Under the outer end of four arms of a crop sprayer hangs a spray nozzle, and this piece carries it from the motor housing. With the rotor's axis as zero and x pointing outward, the housing's flat underside reaches from −45 to 45 mm and is 48 mm wide, with M3 threads at x = ±41, y = ±20 mm. The nozzle's flat saddle lies from x = 49 to 71 mm, also 48 mm wide, and has M3 threads at x = 62, y = ±19 mm. The nozzle's upright axis is at x = 58 mm. With its fittings the nozzle weighs 46 g, and a hard landing loads it with up to 18 g. It drips with crop chemicals. Yearly need: 800.

A flat strip does the job, since both faces it joins are level. I rout it from 2.5 mm phenolic laminate: no bends, no tooling, and nothing to corrode under a dripping nozzle.

The load is small. 46 g at 18 g is 8 N, 17 mm beyond the outer housing screws, so 0.14 N m. The 48 mm wide strip has a section modulus of 50 mm³ and sees about 3 MPa.

The plate runs from −45 to 72 mm, so it lies under the whole housing and backs the whole saddle. It keeps the 48 mm width, with corners of 4 mm radius. All six holes are 3.2 mm. The nozzle's two screws go in from above, beyond the housing's end, so plate and nozzle can be put together on the bench and fitted as one.

The part in CadQuery (millimetres):

```python
"""Nozzle plate."""

import cadquery as cq

M3_CLEAR = 3.2
PLATE_T = 2.5
MOUNT_L = 90
MOUNT_W = 48
MOUNT_R = 4
MOUNT_SCREWS = [(x, y) for x in (-41, 41) for y in (-20, 20)]
NOZZLE_PLATE_END = 72
NOZZLE_SCREWS = [(62, -19), (62, 19)]

result = (
    cq.Workplane("XY")
    .center((NOZZLE_PLATE_END - MOUNT_L / 2) / 2, 0)
    .rect(NOZZLE_PLATE_END + MOUNT_L / 2, MOUNT_W)
    .extrude(PLATE_T)
    .edges("|Z")
    .fillet(MOUNT_R)
    .cut(
        cq.Workplane("XY")
        .pushPoints(MOUNT_SCREWS + NOZZLE_SCREWS)
        .circle(M3_CLEAR / 2)
        .extrude(PLATE_T)
    )
)
```
